Each side of a tilting foot tray turns on a fixed stainless journal, 24.97 mm in diameter, and needs a bearing in the tray's 2 mm steel wall. The hole in the wall is 28 mm. Taking the wall's inner face as datum, the journal's 30 mm head stands 2.5 mm inside it and a step ends the journal 6.1 mm outside it. The head also keeps the tray from drifting sideways. The tray swings through 71° at about 10° a second, and each bearing carries up to 380 N. There is no lubrication, and the machine must run quietly in a home. We build 2,000 machines a year with two bearings each, so 4,000.

Dry running, low speed and quiet point to acetal, and 4,000 a year pay for a small mould. The bush is a plain flanged ring, parted under the flange.

A 2 mm wall alone is too narrow a bearing, so the body runs 4 mm through it and the flange adds 2 mm inside. Over 6 mm the pressure is 380 / (25 × 6) = 2.5 MPa, low for acetal.

The flange is 33 mm across, covers the journal's 30 mm head and leaves 0.5 mm of side play against it. Steel never rubs on steel.

The body is 0.18 mm larger than the hole and holds by its press fit, with a small taper at the end to start it. Pressing can close the bore by as much, so it is moulded at 25.4 mm: 25.4 − 0.18 − 24.97 leaves 0.25 mm of running play.

The part in FreeCAD (millimetres):

```python
"""Tray bush."""

import FreeCAD as App
import Part
from FreeCAD import Vector

BUSH_GRIP = 0.18
BUSH_FLANGE_T = 2
BUSH_LEAD_IN = 0.8
TRAY_BUSH_BORE, TRAY_BUSH_SEAT, TRAY_BUSH_FLANGE_D, TRAY_BUSH_L = 25.4, 28, 33, 4


def turned(profile):
    """A round piece from its half section, as (radius, z) corners."""
    points = [Vector(x, 0, z) for x, z in profile]
    face = Part.Face(Part.makePolygon(points + points[:1]))
    return face.revolve(Vector(0, 0, 0), Vector(0, 0, 1), 360)


bore = TRAY_BUSH_BORE
seat_d = TRAY_BUSH_SEAT
flange_d = TRAY_BUSH_FLANGE_D
length = TRAY_BUSH_L

r, seat, rim = bore / 2, (seat_d + BUSH_GRIP) / 2, flange_d / 2

result = turned([
    (r, BUSH_FLANGE_T),
    (rim - BUSH_LEAD_IN, BUSH_FLANGE_T),
    (rim, BUSH_FLANGE_T - BUSH_LEAD_IN),
    (rim, 0),
    (seat, 0),
    (seat, 0.4 - length),
    (seat - 0.3, -length),
    (r, -length),
])
Part.show(result)
```
